A drone's camera frame rolls about this fixed axle. Measure along it from the middle of the frame's beam, forward positive. Two ball bearings, 6 mm bore and 5 wide, with inner rings 8.24 mm across and outer rings that begin at 8.34, have their outer faces at ±14.1 mm; the frame must slide on from the rear and be retained there by a DIN 471 circlip. A fixed post with a 6 mm bore lies from 17.5 to 27.5 mm, and a gear sector with a 6 mm bore from there to 32.5. An M5 lock nut, 6.2 mm high, clamps both. An M4 flat-point set screw in the post, at 22.5 mm, must fix the axle's rotation. At the rear a potentiometer's rotor, from −16.5 to −21.5 mm, needs a 4 mm shaft with a flat 1.5 mm from the axis, facing the set screw. The worst load is 35 N fore and aft, 163 mm below the axle. Outdoor use; 100 a year.

The load bends the axle by 35 × 163 = 5,700 N mm where it enters the post. On 6 mm that is 5,700 / 21 = 270 MPa. Soft stainless bar could yield, so I turn it from quenched and tempered 42CrMo4 and zinc-plate it against damp, with the seats masked.

An 8.4 mm collar fills the space between front bearing and post. The nut pulls it against the post, and the bearing runs up to its other side. There a plain 8.4 mm collar would overlap the outer ring, which turns with the frame, by 0.03 mm all round and rub. So the 1 mm of collar next to the bearing is turned down to 7.8 mm and touches the inner ring alone; the rest stays 8.4 mm for its seat on the post. Behind the collar a 5.99 mm journal passes both bearings and ends in a 5.7 mm circlip groove, where there is no bending left. The clip's lugs reach 5.7 + 2 × 2.7 = 11.1 mm across, so when the frame is pushed back they too would rub on an outer ring. So a washer of 6 mm bore, 8 mm across and 0.3 mm thick, bought with the clip, goes between bearing and clip. The groove leaves room for it: it lies from −14.4 to −15.2 mm, with 0.7 mm of journal behind it.

In front, 5.98 mm pilots the post and half the sector, then M5 runs 1.8 mm past the nut. A flat 4 mm long takes the set screw. The potentiometer's flat faces the same way, so turning the axle to its screw also sets the sensor's zero.

The model, in CadQuery:

```python
"""Roll axle."""

import cadquery as cq

CIRCLIP = {4: (3.8, 0.4, 2.2, 0.9, 1), 6: (5.7, 0.7, 2.7, 1.3, 1.2)}  # DIN 471: groove, thickness, lug, back, plier holes
CIRCLIP_PLAY = 0.1
BEAM_GAP, FRAME_T = 26, 1.5
BEAM_FACE = BEAM_GAP / 2 + FRAME_T
HANGER_Y = BEAM_FACE + 3
HANGER_T = 10
HANGER_MID = HANGER_Y + HANGER_T / 2
ROLL_BEARING = (6, 13, 5, 15, 1.1)
POT_H = 7
POT_BORE = 4
POT_FLAT = 1.5
SLIDE = 0.01
LEAD_IN = 0.3
SECTOR_W = 5
AXLE_COLLAR, AXLE_THREAD = 8.4, 5
COLLAR_NECK, COLLAR_NECK_L = 7.8, 1  # beside the front bearing the collar touches the inner ring alone
CLIP_WASHER = 0.3  # keeps the circlip's lugs off the rear bearing's outer ring
SET_FLAT = 2.5
SET_FLAT_L = 4


def turned(points):
    """A round piece about z, from the (radius, height) corners of its half section."""
    return cq.Workplane("XZ").polyline(points).close().revolve(360, (0, 0, 0), (0, 1, 0))


def roll_axle_steps():
    """(diameter, where it ends) along the roll axis from the beam's middle, the potentiometer's end first."""
    bore, face = ROLL_BEARING[0], BEAM_GAP / 2 + ROLL_BEARING[4]
    nut = HANGER_Y + HANGER_T + SECTOR_W
    return -BEAM_FACE - POT_H - 0.5, [(POT_BORE - SLIDE, -face - 1.8), (bore - SLIDE, face), (AXLE_COLLAR, HANGER_Y), (bore - 0.02, nut - 2.5), (AXLE_THREAD, nut + 8)]


def stepped(start, steps, lead=LEAD_IN):
    """The half section of a stepped shaft, with a lead-in at each end and on each shoulder that enters a bore."""
    points, largest = [(0, start)], steps.index(max(steps))
    for k, (d, end) in enumerate(steps):
        points += [(d / 2 - lead, start), (d / 2, start + lead)] if k < largest else [(d / 2, start)]
        points += [(d / 2, end - lead), (d / 2 - lead, end)] if k > largest else [(d / 2, end)]
        start = end
    return [*points, (0, start)]


def clip_groove(shaft, wall, way):
    """Where a circlip's groove lies along its axle: from the wall nearest the bearing, that way."""
    return sorted((wall, wall + way * (CIRCLIP[shaft][1] + CIRCLIP_PLAY)))


def groove_ring(shaft, low, high):
    return cq.Workplane("XY", origin=(0, 0, low)).circle(shaft).circle(CIRCLIP[shaft][0] / 2).extrude(high - low)


ROLL_CLIP_Y = -BEAM_GAP / 2 - ROLL_BEARING[4] - CLIP_WASHER
ROLL_GROOVE = clip_groove(ROLL_BEARING[0], ROLL_CLIP_Y, -1)

start, steps = roll_axle_steps()
neck = steps[1][1]  # where the journal ends and the collar begins
collar_neck = turned([(COLLAR_NECK / 2, neck), (AXLE_COLLAR, neck), (AXLE_COLLAR, neck + COLLAR_NECK_L), (COLLAR_NECK / 2, neck + COLLAR_NECK_L)])
set_flat = cq.Workplane("XY", origin=(SET_FLAT, 0, HANGER_MID)).box(AXLE_COLLAR, AXLE_COLLAR, SET_FLAT_L, centered=(False, True, True))
pot_flat = cq.Workplane("XY", origin=(POT_FLAT, 0, start)).box(POT_BORE, POT_BORE, steps[0][1] - start - 0.2, centered=(False, True, False))

result = (
    turned(stepped(start, steps))
    .cut(collar_neck)
    .cut(groove_ring(ROLL_BEARING[0], *ROLL_GROOVE))
    .cut(set_flat)
    .cut(pot_flat)
)
```
